- Left upright of a facade robot's welded frame. Datum: its lower end and the middle of its depth.
- It fills the 1,140.5 between the legs of the frame's bottom and top bows.
- Three cross members, 60 deep and 20 high, meet its inner face at 141.5, 621.5 and 1,101.5.
- On its outer face lie the rims of two shells, 16 each, with a 28 seam between them. The front shell has ten 4.2 tapping screws, 22 ahead of the middle, from 31.5 up at 120 pitch.
- A handle is bolted through at 561.5 and 701.5, 20 ahead, by M6 bolts in spacers 10 across. It lifts half of 54 kg: 265 N.
- A hexagon driver, up to 9 across, must pass right through at 974.8, 14.5 ahead.
- Wet outdoor use; low mass counts. 50 a year.

Two 16 mm rims and a 28 mm seam ask for an outer face 60 mm deep. A 60 × 20 × 2 tube of 6061-T6 gives that at 0.94 kg; solid bar of the same outline would weigh 3.7 kg. It is sawn square to 1,140.5 mm.

The ten shell screws cut their threads in 3.4 mm pilots, through the outer wall only. The handle's holes are 10.1 mm and go through both walls, so the spacers take the bolts' clamping and the tube isn't crushed. The middle cross member stands between the two bolts and backs them. One 10 mm hole through both walls lets the driver pass.

All holes are drilled after the frame is welded, since welding would pull a long row out of line. The frame is then anodised as a whole against the wet.

CAD program (build123d, mm):

```python
"""Left rail."""

import math
from build123d import *

def sin(degrees):
    return math.sin(math.radians(degrees))


def cos(degrees):
    return math.cos(math.radians(degrees))


X = Vector(1, 0, 0)
Z = Vector(0, 0, 1)
SIDES = (-1, 1)  # left, right
DOWN = (Align.CENTER, Align.CENTER, Align.MAX)
HALF_W = 261
TOP_Z = 1430
BOTTOM_Z = 150
SEAM_Y = 120
ARCH_R = 670
CORNER_R = 32
ARCH_Z = TOP_Z - ARCH_R
HANDLE_Z = 830
HANDLE_PITCH = 140
HANDLE_Y, SCREW_Y, SCREW_PITCH = 100, 98, 120
SCREW_PILOT = 3.4
SHELL_SCREW_Z = [HANDLE_Z + k * SCREW_PITCH for k in range(-5, 5)]
HANDLE_BOLT_Z = [HANDLE_Z + s * HANDLE_PITCH / 2 for s in SIDES]
TUBE_W, TUBE_H, TUBE_WALL, TUBE_R = 20, 60, 2, 0.5
END_PLAY = 1.5
BOW_LEG = 15
ARCH_ANGLE = math.degrees(math.asin((HALF_W - CORNER_R) / (ARCH_R - CORNER_R)))
SHOULDER_Z = ARCH_Z + (ARCH_R - CORNER_R) * cos(ARCH_ANGLE)  # where the sides run into the top corners
RAIL_Z = (BOTTOM_Z + CORNER_R + BOW_LEG + END_PLAY, SHOULDER_Z - BOW_LEG - END_PLAY)
DRIVER_D = 10
M6_SLEEVE_D = 10  # every bolt through a tube clamps a sleeve
STALK_D = 80
STALK_LEAN = 28
PIVOT = (SEAM_Y, 1346)
SWING = 15
BUFFER_D = 26


def on_stalk(along, behind, lean=STALK_LEAN):
    return PIVOT[0] - along * sin(lean) + behind * cos(lean), PIVOT[1] + along * cos(lean) + behind * sin(lean)


STOP_GAP = (STALK_D + BUFFER_D) / 2
BACK_STOP = on_stalk(-165, -STOP_GAP, STALK_LEAN - SWING)


def at(point, axis=Z, across=None):
    """A place whose z runs along axis and whose x runs along across."""
    return Plane(tuple(point), x_dir=across, z_dir=axis).location


def drill(d, depth):
    """A hole into the work from each current place."""
    Cylinder(d / 2, depth, align=DOWN, mode=Mode.SUBTRACT)


def box_tube(w, h, wall, start, end):
    with BuildPart() as p:
        with BuildSketch(Plane.XY.offset(start)):
            RectangleRounded(w, h, TUBE_R)
            Rectangle(w - 2 * wall, h - 2 * wall, mode=Mode.SUBTRACT)
        extrude(amount=end - start)
    return p.part


def side_rail_holes(side):
    """The rail's x points outward."""
    rows = ((SCREW_Y, SHELL_SCREW_Z, SCREW_PILOT, 2 * TUBE_WALL), (HANDLE_Y, HANDLE_BOLT_Z, M6_SLEEVE_D + 0.1, TUBE_W + 4),
        (BACK_STOP[0], BACK_STOP[1:], DRIVER_D, TUBE_W + 4))
    return [(at((TUBE_W / 2, side * (y - SEAM_Y), z - RAIL_Z[0]), X), d, depth) for y, zs, d, depth in rows for z in zs]


start = 0
end = RAIL_Z[1] - RAIL_Z[0]
holes = side_rail_holes(-1)
mitre = 0

with BuildPart() as p:
    add(box_tube(TUBE_W, TUBE_H, TUBE_WALL, start, end + (TUBE_W if mitre else 0)))
    if mitre:
        split(bisect_by=Plane((0, 0, end), z_dir=(sin(mitre), 0, cos(mitre))), keep=Keep.BOTTOM)
    for place, d, depth in holes:
        with Locations(place):
            drill(d, depth)

result = p.part
```
